At its left end, a drone's tailplane meets a round tail boom, and this part joins them. The tailplane has a 220 mm chord and a NACA 0011 section grown by 1 mm on each face behind the nose; its 0.8 mm skins stop 620 mm from the aircraft's centre, and its 18 mm spar tube, 42 mm behind the leading edge, at 615 mm. The boom is 38 mm in diameter, with its axis at 650 mm, falling 4° toward the rear. It offers two M4 screws, 18 and 116 mm behind the leading edge and 3 mm above and 4 mm below the chord plane, an 8.2 mm hole at 42 mm, 1.5 mm above it, for an 8 mm dowel that is glued into this end, and a servo lead at 86 mm. Everything behind 154 mm belongs to the elevator. The end carries 85 N up or down and must unbolt from the boom. Build 100 a year, for outdoor use.

One side is an aerofoil and the other a hollow bed for a sloping cylinder, so I sinter the part from nylon, which makes both without tooling.

A plug reaches 20 mm into the skins, 0.1 mm smaller than their inside for glue. Outside them the full section runs on and is cut to a 19.2 mm radius at the boom's own 4°, so it beds without rocking. The part ends 149 mm behind the leading edge, clear of the elevator.

The spar tube enters a 16 mm deep socket. The dowel's hole lies almost in line with it from the other side, so the 85 N pass straight from tube to boom. The two screws take melted-in M4 inserts. Their holes are 5.6 mm, as the usual M4 insert needs; a 5 mm hole would be 0.6 mm too tight, and the insert would start crooked and push up melt. Over 3 mm of nylon stays round them.

Behind the spar the part is hollow from its inner end, with about 2 mm of wall left in the plug. This saves weight at the tail, and the 12 mm lead hole opens into the hollow.

CAD program (OpenSCAD, mm):

```openscad
// Left stabiliser end. Plugs into the stabiliser and beds on the tail boom.

$fn = 96;

SKIN = 0.8;
BOND = 0.1;
EDGE = 1.0;  // half the thickness of a trailing edge
FLAT_FROM = 0.2;  // share of the chord over which EDGE grows in from the nose
BOOM_X = 650;
BOOM_Z = 443;
BOOM_END = 865;
DROOP = 4;
TAIL_R = 19;
TAIL_LINE = [[-3, 30.5], [240, 25], [372, TAIL_R], [589, TAIL_R]];  // along the boom, radius
TAIL_GAP = 0.2;
TAIL_THICK = 0.11;
STAB_Y = 1230;
STAB_Z = 413;
STAB_CHORD = 220;
STAB_SCREW_YS = [384, 482];  // the two screws go in from the outer side
STAB_PIN_Y = 408;
STAB_CABLE_Y = 452;
STAB_HALF = 620;
STAB_PLUG = 20;
STAB_TUBE_D = 18;
STAB_TUBE_Y = 42;
SPAR_GAP = 13;
ELEVATOR_CHORD = 58;
STAB_BACK = STAB_CHORD - ELEVATOR_CHORD - SPAR_GAP;
ARC_STEPS = 8;
eps = 0.01;

// Points of the arc through a, m and b, without b; only a where they lie straight.
function arc(a, m, b) =
    let (u = m - a, v = b - a, d = 2 * cross(u, v))
    abs(d) / 2 / norm(v) < 1e-4 ? [a] :
    let (
        c = a + [v.y * (u * u) - u.y * (v * v), u.x * (v * v) - v.x * (u * u)] / d,
        p = a - c,
        q = b - c,
        sweep = atan2(cross(p, q), p * q)
    )
    [for (i = [0 : ARC_STEPS - 1])
        let (t = sweep * i / ARC_STEPS)
        c + [p.x * cos(t) - p.y * sin(t), p.x * sin(t) + p.y * cos(t)]];

// Arcs through each three points in turn.
function arcs(points) = [
    for (k = [0 : 2 : len(points) - 3])
        each arc(points[k], points[k + 1], points[k + 2]),
    points[len(points) - 1]
];

function naca(u) =
    5 * (0.2969 * sqrt(u) - 0.126 * u - 0.3516 * pow(u, 2) + 0.2843 * pow(u, 3) - 0.1036 * pow(u, 4));

function nose_blend(u) = sqrt(1 - pow(max(1 - u / FLAT_FROM, 0), 3));

function tail_side(u) = TAIL_THICK * naca(u);

function side_point(u, length) = [u * length, tail_side(u) * length + EDGE * nose_blend(u)];

// A point [along, height] on one side of an aerofoil, one wall inside it.
function flank_point(length, wall, share) =
    share == 0 ? [wall, 0] :
    let (
        point = side_point(share, length),
        step = point - side_point(share - 1e-6, length),
        way = step / norm(step)
    )
    point + [way.y, -way.x] * wall;

// An aerofoil's section, nose at the origin.
module foil(length, wall = 0) {
    upper = arcs([for (k = [0 : 32]) flank_point(length, wall, min(pow(k / 32, 2), 1 - wall / length))]);
    lower = [for (i = [len(upper) - 1 : -1 : 1]) [upper[i].x, -upper[i].y]];
    polygon(concat(upper, lower));
}

// The stabiliser's body from x0 to x1 and from y0 to y1, one wall inside its skin.
module stab_body(x0, x1, y0, y1, wall = 0) {
    translate([x0, 0, 0])
        rotate([90, 0, 90])
            linear_extrude(x1 - x0)
                intersection() {
                    foil(STAB_CHORD, wall);
                    translate([y0, -50]) square([y1 - y0, 100]);
                }
}

module on_boom() {
    translate([BOOM_X, BOOM_END - STAB_Y, BOOM_Z - STAB_Z])
        rotate([-DROOP, 0, 0])
            children();
}

// The tail boom's room, as a body of revolution about y.
module tail_room() {
    rotate([-90, 0, 0])
        rotate_extrude()
            intersection() {
                offset(delta = TAIL_GAP)
                    polygon(concat(
                        [[0, TAIL_LINE[0][0]]],
                        [for (p = TAIL_LINE) [p[1], p[0]]],
                        [[0, TAIL_LINE[len(TAIL_LINE) - 1][0]]]
                    ));
                translate([0, -10]) square([50, 700]);
            }
}

// A hole across the boom, from its axis to a depth past its side.
module boom_hole(y, d, depth) {
    translate([0, y, 0])
        rotate([0, -90, 0])
            cylinder(d = d, h = TAIL_R + depth);
}

difference() {
    union() {
        stab_body(STAB_HALF, BOOM_X - TAIL_R + 4.5, -10, STAB_BACK);
        stab_body(STAB_HALF - STAB_PLUG, STAB_HALF + eps, -10, STAB_BACK, SKIN + BOND);
    }

    on_boom() tail_room();

    stab_body(STAB_HALF - STAB_PLUG - 1, STAB_HALF - 2, STAB_TUBE_Y + STAB_TUBE_D / 2 + 4, 140, 3);

    translate([STAB_HALF - 4, STAB_TUBE_Y, 0])
        rotate([0, -90, 0])
            cylinder(d = STAB_TUBE_D + 2 * BOND, h = 30);

    on_boom() {
        for (y = STAB_SCREW_YS)
            boom_hole(y, 5.6, 10);  // 5.6 for M4 inserts
        boom_hole(STAB_PIN_Y, 8.1, 10);
        boom_hole(STAB_CABLE_Y, 12, 20);
    }
}
```
